Where an auger's shaft enters its chain case, a lip seal keeps water from the oil. It needs a holder that also centres the bearing next to it.

Take the shaft's axis, and the case side of the end plate as zero.

- The plate is 8 mm thick, with a 58 mm bore.
- On its far side a bearing housing lies flat on the plate. A recess in the housing, 76.2 mm across and 3.2 deep, faces the plate.
- The seal is 38 × 50 × 7 mm.
- A chain wheel turns 1 mm from the plate's case side, so nothing may stand out there.

Water comes from the bearing's side, with up to 0.3 MPa in the test; oil is on the other. Seal and bearing must share one centre. The yearly number is 40.

Three diameters have to run true to each other: the fit in the plate, the spigot for the bearing housing and the seal's seat. Turning all three in one chucking does that, so the holder is a turned ring. Stainless steel 304 suits it, since one side stands in water and the seal's seat can't be painted.

- The neck is 58.06 mm, a 0.06 press in the plate's bore, set in sealant. It is 8 mm long and ends flush, clear of the chain wheel.
- A collar stops it against the plate's far face. The collar is 76.16 mm across and 3 mm high, so it centres the housing with 0.04 mm of play and doesn't touch the recess's floor.
- The seal's seat is 50 mm. At the case end a lip 1.5 mm thick narrows it to 42.

Water pushes the seal toward the case with about 250 N: 0.3 MPa on the ring between 38 and 50 mm. The lip takes that push.

The part in build123d (millimetres):

```python
"""Seal carrier."""

from functools import cache
from build123d import *

END_T = 8
CASE_SEAL, CARRIER_D, CARRIER_PRESS, CARRIER_LIP = (38, 50, 7), 58, 0.06, 1.5  # the lip seal's bore, outside and width, and the ring that carries it
UCF_RECESS, UCF_RECESS_DEPTH, PILOT_PLAY = 76.2, 3.2, 0.04  # the H8 centring recess of an FY 30 housing


def outline(points, plane=Plane.XY):
    """A polygon; a third number rounds that corner."""
    flat = [p[:2] for p in points]
    turning = sum(a[0] * b[1] - a[1] * b[0] for a, b in zip(flat, flat[1:] + flat[:1]))
    with BuildSketch(plane) as sketch:
        Polygon(*(flat if turning > 0 else flat[::-1]), align=None)
        for p in points:
            if len(p) > 2 and p[2]:
                fillet(sketch.vertices().sort_by_distance((*p[:2], 0))[0], p[2])
    return sketch.sketch


def profile(*points):
    """Half the section (radius, height) of a round piece."""
    return outline(points, Plane.XZ)


@cache
def make_seal_carrier():
    """Pressed into the end plate with sealant. Its collar centres the flange bearing, and its lip backs the seal against the water."""
    neck, pilot, seat, lip = (CARRIER_D + CARRIER_PRESS) / 2, (UCF_RECESS - PILOT_PLAY) / 2, CASE_SEAL[1] / 2, CASE_SEAL[0] / 2 + 2
    top = END_T + UCF_RECESS_DEPTH - 0.2
    with BuildPart() as part:
        revolve(profile((lip, 0), (neck - 0.5, 0), (neck, 1), (neck, END_T), (pilot, END_T), (pilot, top - 0.5), (pilot - 0.5, top), (seat + 0.5, top), (seat, top - 1), (seat, CARRIER_LIP), (lip, CARRIER_LIP)), Axis.Z)
    return part.part


result = make_seal_carrier()
```
